- A robot joint has a hollow motor shaft, 21 mm in the bore, that spins at up to 3,030 rpm. Wires must pass through it untouched.
- The same part takes the slow output's angle back to an encoder ring at the far end.
- Datum: the outer face of the output flange. The flange is 6 mm thick with a 20.6 mm hole, and the part is fixed in it for good.
- A lip seal for a 20 mm shaft, 7 to 12 mm from the datum, spins with the motor and holds back the gear's grease.
- A ball bearing of 20 mm bore sits at 86.6 to 90.6 mm. The encoder ring, also 20 mm in the bore, ends at 98.2 mm and is held by a set screw.
- Two twisted wire pairs, 3.3 and 1.5 mm thick, turn ±360° inside, in a plastic bush pressed into the flange end.
- 12,000 a year.

The seal's lip rubs at π x 0.02 x 50.5 = 3.2 m/s, which would soon groove soft steel or aluminium. The tube is therefore turned from drawn case-hardening steel, hardened where the lip runs, and ground.

It is 20 mm outside, which leaves 0.5 mm all round to the spinning shaft. The 1.5 mm wall leaves a 17 mm bore for wires and bush. It is stiff enough for the encoder: a drag of 0.1 N·m twists it by about 0.001°.

The seat in the flange is 20.64 mm across, for 0.04 mm of press. Because it is larger than the shank, the ground surface slides through the hole without being scored. A 23.4 mm collar stops the tube against the flange and sets its depth. The far end tapers, so that the bearing slips on unharmed, and the mouth is chamfered for the bush.

The seal sets the size of that taper, since the far end goes through it first. A lip for a 20 mm shaft wants to start from 18 mm or less, and could be cut on the edge of a tip of 19.2 mm. The tube therefore tapers from 20 to 18 mm over its last 1.8 mm, at 29°, and the taper is polished and free of burrs. The tip stands 0.9 mm out of the encoder ring, so that the taper begins only 0.9 mm inside it, and the set screw, 1.6 mm inside, bears on the full 20 mm.

The part in build123d (millimetres):

```python
"""Large cable tube. It lies along z: the output flange's outer face is at z = -59, and the encoder's end points to +z."""

import math
from dataclasses import dataclass
from build123d import *

PRESS = 0.01
PUSH = 0.005


@dataclass(frozen=True)
class Joint:
    """One size of module. It turns about z, with the lid at +z, the output at -z and the side port along +x."""
    name: str
    r: float  # barrel
    end_r: float  # its chamfered output end
    wall: float
    out: float  # middle of the flat ring at the output
    port: float  # middle of the flat ring at the side port
    ring_r: float
    ring_w: float
    rim: float  # the lid's sloping seat, on the axis
    slope: float
    lid_top: float
    lid_corner: float
    lid_wall: float
    lid_screw: float
    pillar_r: float
    pillar_angles: tuple
    pillars: tuple  # lengths under and over the drive board
    window: tuple  # wire way into the side port: width, from z, to z
    thread: float  # of the gear's screws
    gear_r: float
    gear_seat: float
    gear_screws: tuple  # radius, count, length
    gear_flange: tuple  # thickness of the hat's brim and of the bearing's outer ring
    roller_r: float
    tooth_r: float
    spline: tuple  # circular spline: radius, from z, to z
    out_screws: tuple  # radius, count, length
    flange_t: float
    cam: tuple  # wave generator's hub: bore radius, radius of its ground seal track
    nut: tuple  # the cam's ring nut: pitch, thickness
    flats: tuple  # on the motor shaft, from its axis: for the cam, for the friction washers
    shaft_r: float
    tube_r: float
    bearing: tuple  # outer radius, width, z of the front one
    snap_ring: tuple  # over the front bearing: groove radius, thickness, width
    tube_bearing: tuple  # outer radius, width
    seal: tuple  # outer radius, width
    tube_seal: tuple  # outer radius, width
    hub: tuple  # the housing's bearing hub: radius, lower end, upper end
    stator: tuple  # outer radius, inner radius, stack length, end winding
    rotor_bore_r: float
    brake_r: float  # the star wheel's seat
    star: tuple  # root radius, tip radius, arms
    clutch: tuple  # friction washers' outer radius, spring's free length and force
    circlip: tuple  # DIN 471: groove radius, thickness, width at the back, lug, plier hole
    solenoid: tuple  # radius, angle
    coil: tuple  # the solenoid's diameter, height and nose thread
    pin_d: float
    encoder_r: float
    spacer: float
    lead_angle: float
    reader_angle: float

    end = property(lambda j: -j.out + j.ring_w / 2 + WEAR_RING_GAP)
    nut_z = property(lambda j: j.spline[1] + 1.5 + j.tube_seal[1])
    nut_top = property(lambda j: j.nut_z + j.nut[1])
    nut_r = property(lambda j: j.tube_seal[0] - 1)
    snap_z = property(lambda j: j.bearing[2] + j.bearing[1])
    web = property(lambda j: STACK_Z - j.stator[3] - 1.2)
    sleeve_r = property(lambda j: j.stator[0] + j.wall)
    star_z = property(lambda j: STACK_Z + j.stator[2] + j.stator[3] + 0.7)
    clutch_z = property(lambda j: STACK_Z + j.stator[2] + 0.2)
    clutch_h = property(lambda j: j.star_z - j.clutch_z - 2 * WASHER_T)
    clip_z = property(lambda j: j.star_z + STAR_T + WASHER_T)
    plate_z = property(lambda j: j.star_z + 6.3)
    plate_top = property(lambda j: j.plate_z + PLATE_T)
    plate_r = property(lambda j: j.r - j.wall - 1.2)
    rear_z = property(lambda j: j.clip_z + j.circlip[1] + CLIP_LAND)
    hub_top = property(lambda j: j.rear_z + j.bearing[1] + WAVE_T + 1)
    reader_z = property(lambda j: j.plate_top + j.spacer)
    motor_ring_z = property(lambda j: j.reader_z - READ_GAP - ENCODER_T)
    tube_bearing_z = property(lambda j: j.reader_z - READ_GAP - j.tube_bearing[1])
    shaft_top = property(lambda j: j.tube_bearing_z - 0.2)
    spigot_r = property(lambda j: j.tube_r + 2)
    output_ring_z = property(lambda j: j.reader_z + READER_T + READ_GAP)
    board_z = property(lambda j: j.plate_top + j.pillars[0])
    board_r = property(lambda j: j.r - j.wall - 0.8)
    pillar_top = property(lambda j: j.board_z + BOARD_T + j.pillars[1])
    wire_r = property(lambda j: (j.sleeve_r + j.board_r) / 2)
    eye_r = property(lambda j: j.wire_r - PORT_NOTCH + CLIP_EYE)


LARGE = Joint(
    "Large", r=57.5, end_r=57, wall=3, out=66, port=71.8, ring_r=56, ring_w=12, rim=40.5, slope=19,
    lid_top=70, lid_corner=11, lid_wall=2.5, lid_screw=12, pillar_r=49.5, pillar_angles=(45, 135, 225, 315),
    pillars=(20, 16), window=(22, -9, 33),
    thread=4, gear_r=55, gear_seat=-22, gear_screws=(51, 12, 25), gear_flange=(3, 14), roller_r=43, tooth_r=32,  # size 25
    spline=(42, -53, -42), out_screws=(36.5, 16, 25), flange_t=6, cam=(13.5, 17.5), nut=(1, 4.5), flats=(12.7, 16.3),
    shaft_r=15, tube_r=10, bearing=(21, 7, -25), snap_ring=(21.6, 1.5, 2.3), tube_bearing=(13.5, 4),
    seal=(21, 4), tube_seal=(17.5, 5), hub=(24.5, -30.5, -14.5), coil=(16, 16, 10), pin_d=5,
    stator=(42.5, 30, 18, 5), rotor_bore_r=20, brake_r=17.5, star=(31, 39, 6), clutch=(22.5, 7.4, 125),
    circlip=(16.5, 1.5, 3.9, 5.6, 2.5), solenoid=(36.5, 180), encoder_r=27.5, spacer=11, lead_angle=90, reader_angle=270)
WEAR_RING_GAP = 1.2
STACK_Z = -12
STAR_T = 1.52
WASHER_T = 0.46
WAVE_T = 1
CLIP_LAND = 1.5
PLATE_T = 4
TUBE_SEAT = 0.3
ENCODER_T, READ_GAP, READER_T, BOARD_T = 2.5, 1.4, 1, 1.6
OUTPUT_RING_T = 3.8
PORT_NOTCH = 4.5
CLIP_EYE = 3.5


class Round(float):
    """A corner's radius in an outline; a plain number there is a chamfer."""


def tan(degrees):
    return math.tan(math.radians(degrees))


def chamfered(outline):
    """The outline with each chamfered corner as its two ends."""
    points = []
    for before, corner, after in zip(outline[-1:] + outline[:-1], outline, outline[1:] + outline[:1]):
        if len(corner) == 2 or isinstance(corner[2], Round):
            points.append(corner)
            continue
        for other in (before, after):
            share = corner[2] / math.dist(corner[:2], other[:2])
            points.append(tuple(c + (o - c) * share for c, o in zip(corner[:2], other[:2])))
    return points


def profile(outline, plane=Plane.XZ):
    """A sketch from corners (u, v), (u, v, chamfer) or (u, v, Round(radius))."""
    points = chamfered(outline)
    if sum(a[0] * b[1] - a[1] * b[0] for a, b in zip(points, points[1:] + points[:1])) < 0:
        points.reverse()
    with BuildSketch(plane) as sketch:
        Polygon(*[p[:2] for p in points], align=None)
        for u, v, radius in (p for p in points if len(p) == 3):
            fillet(sketch.vertices().sort_by_distance((u, v, 0))[0], float(radius))
    return sketch.sketch


def cable_tube_outline(j, stock=0):
    """It shields the wires from the motor shaft, and carries the output's angle back to its encoder ring.
    One end is pressed into the output flange, and the other runs in a ball bearing just under that ring.
    The taper at that end opens the seal's lip as the tube goes in, and stops short of the ring's set screw."""
    face, high, bore = j.spline[1], j.output_ring_z + OUTPUT_RING_T + 0.9, j.tube_r - 1.5
    floor, collar, seat, shank = face - j.flange_t, j.tube_r + 1.7, j.tube_r + TUBE_SEAT + 2 * PRESS + stock, j.tube_r - PUSH / 2 + stock
    return [(bore, floor - 1.5, 1), (collar, floor - 1.5, 0.3), (collar, floor), (seat, floor), (seat, face - 0.5), (shank, face),
            (shank, high - 1.8 - stock / tan(29)), (j.tube_r - 1, high), (bore, high, 0.3)]


outline = cable_tube_outline(LARGE)

with BuildPart() as part:
    revolve(profile(outline), Axis.Z)

result = part.part
```
